We need a cup to hold a steering bearing at each end of a stunt scooter's head tube. Two per scooter, 40,000 a year.

Measure from the tube's end face, outwards positive. The tube is 42 mm outside, with a bore of 33.91 to 33.95 mm made for EC34 cups. The bearing is 41 mm across and 6.5 mm high, with a 1.5 mm, 45 degree chamfer on its inward corner; its inward face lies at +1.8 mm. A 46 mm wide face turns at +9 mm and must not rub. The fork's stem turns inside: at the lower end it is 28.5 mm thick at +1.5 mm and tapers to 25.4 mm at −4.5 mm.

A hard pull on the handlebar puts about 3.3 kN sideways on the bearing. Rain and grit get everywhere, and the cup must stay put without play.

The cup has to stay tight in the tube and centre the bearing. It is turned from 6061-T6 tube and anodised, so it won't rust.

- **Skirt:** 34.00 to 34.04 mm across, which is 0.05 to 0.13 mm tight in the bore before anodising. It is 10 mm long, so 3.3 kN presses with only about 10 MPa (3,300 / (34 × 10)). A 0.5 mm chamfer leads it in.
- **Seat:** a 45 degree cone that meets the bearing's chamfer and centres it under preload. The recess above is 41.15 mm, so the cone does the locating and not the wall.
- **Flange:** 46 mm across, in line with the turning face, and 2.4 mm thick round the bearing. It ends at +8 mm and leaves 1 mm to that face.
- **Bore:** 29 mm, which clears the fork's thickest point by 0.25 mm all round.

CAD program (OpenSCAD, mm):

```openscad
// Headset cup.

$fn = 96;

EDGE = 0.5;  // broken edges and lead-ins
CUP_D = 46;
CUP_H = 8;
CUP_SKIRT_D = 34;  // EC34
CUP_SKIRT_L = 10;
CUP_BORE = 29;
CUP_FLOOR = 1.5;
CARTRIDGE_D = 41;
CARTRIDGE_CONE = 1.5;
CARTRIDGE_LIFT = 1.8;
CUP_RECESS_D = CARTRIDGE_D + 0.15;
CUP_SEAT = CARTRIDGE_D / 2 - CARTRIDGE_CONE - CARTRIDGE_LIFT;  // radius at which the cup's 45 degree seat would meet the head tube

eps = 0.01;

module skirt() {
    rotate_extrude()
        polygon([
            [0, -CUP_SKIRT_L],
            [CUP_SKIRT_D / 2 - EDGE, -CUP_SKIRT_L],
            [CUP_SKIRT_D / 2, -CUP_SKIRT_L + EDGE],
            [CUP_SKIRT_D / 2, eps],
            [0, eps]
        ]);
}

module recess() {
    rotate_extrude()
        polygon([
            [0, CUP_FLOOR],
            [CUP_SEAT + CUP_FLOOR, CUP_FLOOR],
            [CUP_RECESS_D / 2, CUP_RECESS_D / 2 - CUP_SEAT],
            [CUP_RECESS_D / 2, CUP_H + eps],
            [0, CUP_H + eps]
        ]);
}

module cup() {
    difference() {
        union() {
            rotate_extrude()
                polygon([
                    [0, 0],
                    [CUP_D / 2 - EDGE, 0],
                    [CUP_D / 2, EDGE],
                    [CUP_D / 2, CUP_H - EDGE],
                    [CUP_D / 2 - EDGE, CUP_H],
                    [0, CUP_H]
                ]);
            skirt();
        }
        translate([0, 0, -CUP_SKIRT_L - eps])
            cylinder(d = CUP_BORE, h = CUP_SKIRT_L + CUP_H + 2 * eps);
        recess();
    }
}

cup();
```
